The index finger of a robot hand stands on a bracket, and the bracket needs a seat on the hand's base that gives the finger its height and its outward lean.

Datum: the seat's centre line on the base's flat top, and the base's front edge.

- The base's top is 25 mm deep from front to back. It has M3 threads on the centre line, 6 and 17 mm back.
- The bracket's foot is 18 mm wide and reaches from 12 to 38.5 mm back. Its underside lies 15.3 mm above the base on the centre line and leans 10 degrees outward.
- It is held by M2 screws square to that underside: one 7 mm to the outer side, 20 back, and one 7 mm to the inner side, 30.5 back.
- The next finger's seat begins 17 mm inward.
- The painted foot of a wrist arm stands against the base's rear face, 4 mm thick and level with the base's top. It reaches from 3 mm on the outer side of the centre line to 21 mm on the inner. The hand slides onto it with the seats in place.
- The fingertip, 142 mm above the bracket's foot, can be pulled with 5 N from any side.

Ten a year.

The lean is built into the seat as a wedge, so the bracket itself can stay square. It is milled from 6061-T6, 18 mm wide like the bracket, and its top slopes at 10 degrees, from 13.7 mm high on the outer side to 16.9 on the inner.

It is 38.5 mm long: it starts at the base's front edge to take in the first screw, and runs back under the whole bracket. The last 13.5 mm hang over the base's rear edge. A flat underside has no gap to the top of the wrist arm's foot, and a foot that stands only 0.1 mm proud jams there or lifts the seat. So the underside is relieved by 0.5 mm, from 24.5 mm back to the rear end. A 5 N pull at the fingertip makes 5 × 0.142 = 0.71 N m, which bends the relieved seat there by only 710 / 523 = 1.4 MPa.

The two M3 screws go down from above in 6 mm pockets that leave 3 mm under their heads. The rear one ends up beneath the bracket, so the seat is fixed first and the finger follows. The M2 threads are 4.3 mm deep and square to the slope, and stand clear of the pockets.

The model, in build123d:

```python
"""Index seat. x = 0 is its centre line, with the inner side toward +x, and z = 0 the base's top. The base's front edge lies at y = -85, and +y runs back."""

from build123d import *

FINGER_ROOT = {"thumb": (-42, -92, -24), "index": (-43, -88, 57), "middle": (-13, -91, 57), "ring": (10, -90, 52), "little": (33, -100, 41)}
FINGER_LEAN = {"thumb": -61, "index": -10, "middle": 0, "ring": 7, "little": 12}
THUMB_SWING, THUMB_TWIST = 38, 24
BASE_Y = (-85, -60)
BASE_BOTTOM = -63
BASE_TOP = 20
BASE_STEP = 10
BASE_STEP_X = 18
SEAT_SCREW_Y = (-79, -68)
THUMB_SEAT_SCREWS = [(2, -9), (2, 9)]
BRACKET_Y = (15, 41.5)
BRACKET_Z = (-22, 9)
BRACKET_HALF = 9
BRACKET_SCREWS = [(-7, 23), (7, 33.5)]
FOOT_RELIEF = 0.5  # the gap over the wrist arm's foot; it begins as far ahead of the base's rear edge
PITCH = {1.6: 0.35, 2: 0.4, 2.5: 0.45, 3: 0.5, 4: 0.7, 5: 0.8, 6: 1}
CLEARANCE = {1.6: 1.8, 2: 2.2, 2.5: 2.9, 3: 3.4, 4: 4.5, 5: 5.5, 6: 6.6, 8: 9}
COUNTERBORE = {1.6: 3.3, 2: 4.3, 2.5: 5, 3: 6, 4: 8, 5: 10, 6: 11, 8: 15}
X, Y, Z = Vector(1, 0, 0), Vector(0, 1, 0), Vector(0, 0, 1)
CUT = Mode.SUBTRACT


def frame(at, way, across=None):
    """A place whose z axis points that way."""
    return Location(Plane(origin=at, x_dir=across, z_dir=way))


def outline(*corners):
    """A sketch through corners (u, v) or (u, v, radius)."""
    with BuildSketch() as sketch:
        Polygon(*[c[:2] for c in corners], align=None)
        for u, v, *radius in corners:
            if radius:
                fillet(sketch.vertices().sort_by_distance((u, v, 0))[0], radius[0])
    return sketch.sketch


def oblong(u, v, radius=0):
    return outline(*[(a, b, radius) if radius else (a, b) for a, b in ((u[0], v[0]), (u[1], v[0]), (u[1], v[1]), (u[0], v[1]))])


def laid(sketch, axis, at):
    """The sketch square to an axis: (y, z) for x, (x, z) for y, (x, y) for z."""
    return {"x": Plane.YZ.offset(at), "y": Plane.XZ.offset(-at), "z": Plane.XY.offset(at)}[axis] * sketch


def pad(sketch, axis, start, end, mode=Mode.ADD, place=Location()):
    way = (place * Pos({"x": X, "y": Y, "z": Z}[axis])).position - place.position
    extrude(place * laid(sketch, axis, min(start, end)), abs(end - start), dir=way, mode=mode)


def block(x, y, z, mode=Mode.ADD, place=Location()):
    pad(oblong(x, y), "z", *z, mode, place)


def boss(d, at, way, length, mode=Mode.ADD):
    with Locations(frame(at, way)):
        Cylinder(d / 2, length, align=(Align.CENTER, Align.CENTER, Align.MIN), mode=mode)


def hole(d, at, way, depth):
    boss(d, at, way, depth, CUT)


def tapped(size, at, way, depth):
    """A blind thread, with the tap drill two pitches deeper."""
    hole(size, at, way, depth)
    hole(size - PITCH[size], at, way, depth + 2 * PITCH[size])


def counterbored(size, at, way, through, sink):
    hole(CLEARANCE[size], at, way, through)
    hole(COUNTERBORE[size], at, way, sink)


def finger_place(finger):
    if finger == "thumb":
        return Pos(FINGER_ROOT[finger]) * Rot(0, 0, THUMB_SWING) * Rot(0, FINGER_LEAN[finger], 0) * Rot(0, 0, THUMB_TWIST)
    return Pos(FINGER_ROOT[finger]) * Rot(0, FINGER_LEAN[finger], 0)


def seat_place(finger):
    """The origin of a finger seat, in the hand: the middle of the thumb seat's foot, but for the others a point on the centre line at y = 0, behind the seat."""
    x, y, _ = (finger_place(finger) * Pos(0, sum(BRACKET_Y) / 2, BRACKET_Z[0])).position
    if finger == "thumb":
        return Pos(x, y, BASE_BOTTOM) * Rot(0, 0, THUMB_SWING)
    return Pos(x, 0, BASE_STEP if x > BASE_STEP_X else BASE_TOP)


finger = "index"

bracket = seat_place(finger).inverse() * finger_place(finger) * Pos(0, 0, BRACKET_Z[0])
down = bracket.position - (bracket * Pos(Z)).position
with BuildPart() as part:
    if finger == "thumb":
        block((-7, 9), (-14, 14), (0, 30))
    else:
        block((-BRACKET_HALF, BRACKET_HALF), (BASE_Y[0], FINGER_ROOT[finger][1] + BRACKET_Y[1]), (0, 20))
        block((-20, 20), (BASE_Y[1] - FOOT_RELIEF, 0), (-1, FOOT_RELIEF), CUT)
    block((-60, 60), (-60, 90), (0, 40), CUT, bracket)
    for x, y in BRACKET_SCREWS:
        tapped(2, (bracket * Pos(x, y)).position, down, 4.3)
    if finger == "thumb":
        for u, v in THUMB_SEAT_SCREWS:
            tapped(3, (u, v, 0), Z, 6)
    else:
        for y in SEAT_SCREW_Y:
            counterbored(3, (0, y, 20), -Z, 20, 17)

result = part.part
```
